- The outer ring of a drone motor's rotor. It holds the magnets and closes their magnetic circuit.
- Datum: the bell's downward shoulder, z = 0; z up.
- Bell: aluminium, 85 mm outside at the shoulder, with an 81.95 mm skirt from z = 0 to −3.5, bonded in.
- Magnet ring: 42 poles, 81.9 mm outside, from z = −5 to −29, 95 g, bonded in. The air gap is at about 77 mm diameter.
- The fixed pod's top lies at z = −39 and must not be touched.
- Speed 4,430 rpm.
- Hands touch it when the blades are folded; spray mist reaches it.
- 1,200 a year.

The ring has to carry flux, so it is steel; aluminium wouldn't do. Mild steel S235 is enough. Poles are 77π / 42 = 5.8 mm apart, and half of each pole's flux returns each way through the wall. With about 0.8 T in the gap, a 1.5 mm wall runs at 0.8 x 2.9 / 1.5 = 1.5 T, short of saturation by this estimate. Spinning stresses the wall to only about 7 MPa.

The bore is 82 mm, which leaves a thin bond line round skirt and magnets. The outside is 85 mm, flush with the bell. The length of 36.5 mm covers the magnets and stops 2.5 mm above the pod.

Inside and outside are turned in one chucking, so they run true. All four rims have 0.3 mm chamfers, which lead magnets and bell in and spare the hands. There is also a shallow groove outside, below the magnets. Paint keeps rust off. The bore is masked for it, since a coat would fill the bond line, only 0.025 mm a side at the skirt; the strip left bare below the magnets is painted after bonding, and the 1.5 mm between skirt and magnets is filled with the adhesive.

The part in CadQuery (millimetres):

```python
"""Rotor can. Here z = 0 is the pod's top; the brief's datum, the bell's shoulder, is at z = 39."""

import cadquery as cq

EDGE_BREAK = 0.3  # chamfers on the rims of the rotor can
MOTOR_D, CAN_WALL, CAN_FROM, CAN_TO, CAN_GROOVE_Z, CAN_GROOVE_DEPTH = 85, 1.5, 2.5, 39, 8, 0.3


def cut_groove(body, floor_d, start, width):
    ring = (
        cq.Workplane("XY", origin=(0, 0, start))
        .circle(floor_d / 2 + 3)
        .circle(floor_d / 2)
        .extrude(width)
    )
    return body.cut(ring)


CAN_BORE = MOTOR_D - 2 * CAN_WALL

can = (
    cq.Workplane("XY", origin=(0, 0, CAN_FROM))
    .circle(MOTOR_D / 2)
    .circle(CAN_BORE / 2)
    .extrude(CAN_TO - CAN_FROM)
    .edges("%CIRCLE")
    .chamfer(EDGE_BREAK)
)
can = cut_groove(can, MOTOR_D - 2 * CAN_GROOVE_DEPTH, CAN_GROOVE_Z, 1)

result = can
```
